The underside of a small servo needs a lid that also draws heat from the circuit board above it. Heights are from the seam with the aluminium body.

- Body outline 40.5 x 21 mm, corner radius 1.8 mm; its opening is 38.5 x 19 mm with 5 mm cut off each corner and the cuts' ends rounded to 5.5 mm radius.
- Board underside 0.7 mm above the seam; solder pins reach 0.3 mm below it.
- Soft thermal pad 13 x 14 x 2.5 mm, its corners rounded to 4.5 mm radius, centred 3.5 mm from the middle toward one end, to be squeezed by about a tenth and kept from sliding.
- Four 2 mm screws enter from below on a 36.4 x 16.9 mm grid; heads 3.5 mm across and 0.8 mm high may not stand out.
- Rubber ring of 0.6 mm cord in the seam, against dust.
- Depth below the seam at most 3.5 mm.
- 10,000 a year.

A lid that conducts heat should be metal, and 6061 mills cleanly and takes an even anodised finish. It comes from flat bar in two set-ups, one for each side.

The cover is 3.0 mm deep. Inside, the floor is 1.8 mm thick, which keeps the solder pins 0.9 mm clear of the metal. Under the pad it drops to 1.5 mm. That shallow seat stops the pad sliding, and leaves 2.2 mm up to the board, so the 2.5 mm pad is squeezed by 0.3 mm.

A spigot 0.5 mm high follows the body's eight-sided opening with 0.05 mm of play and centres the cover. It ends 0.2 mm short of the board.

The corners are cut back 0.8 mm, so the screw heads lie flush with 2.2 mm of metal above them. A rebate of 0.5 x 0.5 mm round the edge squeezes the ring by a sixth.

The model, in CadQuery:

```python
"""Bottom cover. z = 0 is its underside, and the seam with the body is at z = 3."""

import math
import cadquery as cq

CASE_L = 40.5
CASE_W = 21.0
CASE_R = 1.8
Z_LOWER_SEAM = 3.0
SEAL_REBATE = 0.5
CASE_SCREW_GRID = (36.4, 16.9)
CASE_SCREW_HEAD = (3.5, 0.8)
CASE_SCREW_CLEAR = 2.3
BAY_L, BAY_W, BAY_CORNER, BAY_R = 38.5, 19.0, 5.0, 5.5
BAY_PLAY = 0.05
SHAFT_CHAMFER = 0.2
CORNER_RECESS, CORNER_RECESS_R = 4.1, 2.2
Z_FLOOR, SPIGOT_H, SPIGOT_T = 1.8, 0.5, 0.9
PAD_SIZE = (13.0, 14.0)
PAD_R = 4.5
X_PAD = 3.5
Z_PAD = 1.5
PAD_PLAY = 0.2
CASE_SCREWS = [(sx * CASE_SCREW_GRID[0] / 2, sy * CASE_SCREW_GRID[1] / 2) for sx in (-1, 1) for sy in (-1, 1)]


def level(z):
    return cq.Workplane("XY", origin=(0, 0, z))


def case_outline(out=0.0):
    """The case's outline, moved outward."""
    return cq.Sketch().rect(CASE_L + 2 * out, CASE_W + 2 * out).vertices().fillet(CASE_R + out)


def bay_corners(inset):
    """The bay's eight corners, anticlockwise, and their radius."""
    x, y = BAY_L / 2 - inset, BAY_W / 2 - inset
    cut = BAY_CORNER - inset * (2 - math.sqrt(2))
    half = [(x, cut - y), (x, y - cut), (x - cut, y), (cut - x, y)]
    return half + [(-px, -py) for px, py in half], BAY_R - inset


def bay(inset=0.0):
    corners, radius = bay_corners(inset)
    return cq.Sketch().polygon(corners + corners[:1]).vertices().fillet(radius)


# The plate, stepped in at the seam for the rubber ring
cover = level(0).placeSketch(case_outline()).extrude(Z_LOWER_SEAM - SEAL_REBATE)
cover = cover.union(level(0).placeSketch(case_outline(-SEAL_REBATE)).extrude(Z_LOWER_SEAM))

corner_recesses = (
    level(0)
    .rarray(CASE_L, CASE_W, 2, 2)
    .box(2 * CORNER_RECESS, 2 * CORNER_RECESS, CASE_SCREW_HEAD[1], centered=(True, True, False))
    .edges("|Z")
    .fillet(CORNER_RECESS_R)
)
screw_holes = level(0).pushPoints(CASE_SCREWS).circle(CASE_SCREW_CLEAR / 2).extrude(Z_LOWER_SEAM)
cover = cover.cut(corner_recesses).cut(screw_holes)

# Spigot, room for the pins' tails and a seat for the thermal pad
spigot = (
    level(Z_LOWER_SEAM)
    .placeSketch(bay(BAY_PLAY))
    .extrude(SPIGOT_H)
    .faces(">Z")
    .edges()
    .chamfer(SHAFT_CHAMFER)
)
tail_room = level(Z_FLOOR).placeSketch(bay(SPIGOT_T)).extrude(Z_LOWER_SEAM)
pad_seat = (
    level(Z_PAD)
    .center(X_PAD, 0)
    .rect(PAD_SIZE[0] + PAD_PLAY, PAD_SIZE[1] + PAD_PLAY)
    .extrude(Z_FLOOR)
    .edges("|Z")
    .fillet(PAD_R + PAD_PLAY / 2)
)
cover = cover.union(spigot).cut(tail_room).cut(pad_seat)

result = cover
```
